Light barriers near the floor watch the flanks of a driverless truck. Each needs a holder that also shields it from shoes and pallet corners. We need 400 a year, four per truck.

Take the datum at the middle of the mounting point on the truck's upright side, 92 mm above the floor.
- Two M6 threads in the side, 32 mm above and below the datum.
- The barrier is 34 high, 22 wide and 12 deep, with two M3 threads 24 apart. It looks along the flank, forwards at some corners and rearwards at others.
- At the rear corners its lead enters the truck through a 9 mm hole, 8 mm from the datum towards the side it looks to.
- Room: 55 mm out from the side, 60 along it, and no lower than 35 above the floor.
- Knock on the outer face: 300 N.

The barrier needs cover on the outside and behind, and a clear view along the flank. A channel gives exactly that. It is laser-cut from 3 mm DC01 and folded twice, 104 mm high, 46 mm wide and 47 mm deep, with one side open.

The barrier hangs on the inside of the outer flange, held by two M3 screws in 3.4 mm holes. It sits 8 mm towards the open side, in line with the 9 mm lead hole in the base.

The M6 screws lie behind the outer flange, so that flange has two 13 mm holes through which the screws and the key pass.

A 300 N knock at the open edge bends the flange where it leaves the web: 300 x 43 / 156 mm³ = 83 MPa.

The holes are symmetrical about mid-height. Turned end for end, the same piece looks the other way and serves every corner.

CAD program (CadQuery, mm):

```python
"""Sensor guard. Channel round a side light barrier: Z points away from the truck, the open side is +Y."""

import cadquery as cq

SIDES = (1, -1)  # towards the channel's two ends, above and below the datum
CLEAR = {3: 3.4, 4: 4.5, 5: 5.5, 6: 6.6, 8: 9, 10: 11, 12: 13.5, 16: 17.5}  # clearance holes, ISO 273 medium
GUARD_W = 46
GUARD_H = 104
GUARD_D = 47
GUARD_T = 3
GUARD_SCREW_PITCH = 64

BARRIER_SCREWS = [(-12, 8), (12, 8)]

screws = [(s * GUARD_SCREW_PITCH / 2, 0) for s in SIDES]

# bent sheet, inner bend radius equal to the thickness
inside = (
    cq.Workplane("XY")
    .box(GUARD_H, GUARD_W, GUARD_D - 2 * GUARD_T, centered=(True, True, False))
    .edges("|X and <Y")
    .fillet(GUARD_T)
    .translate((0, GUARD_T, GUARD_T))
)
part = (
    cq.Workplane("XY")
    .box(GUARD_H, GUARD_W, GUARD_D, centered=(True, True, False))
    .edges("|X and <Y")
    .fillet(2 * GUARD_T)
    .cut(inside)
)

bottom = cq.Workplane("XY")
top = cq.Workplane("XY", origin=(0, 0, GUARD_D - GUARD_T))
result = (
    part
    .cut(bottom.pushPoints(screws).circle(CLEAR[6] / 2).extrude(GUARD_T))
    .cut(bottom.pushPoints([(0, 8)]).circle(9 / 2).extrude(GUARD_T))
    .cut(top.pushPoints(screws).circle(13 / 2).extrude(GUARD_T))
    .cut(top.pushPoints(BARRIER_SCREWS).circle(CLEAR[3] / 2).extrude(GUARD_T))
)
```
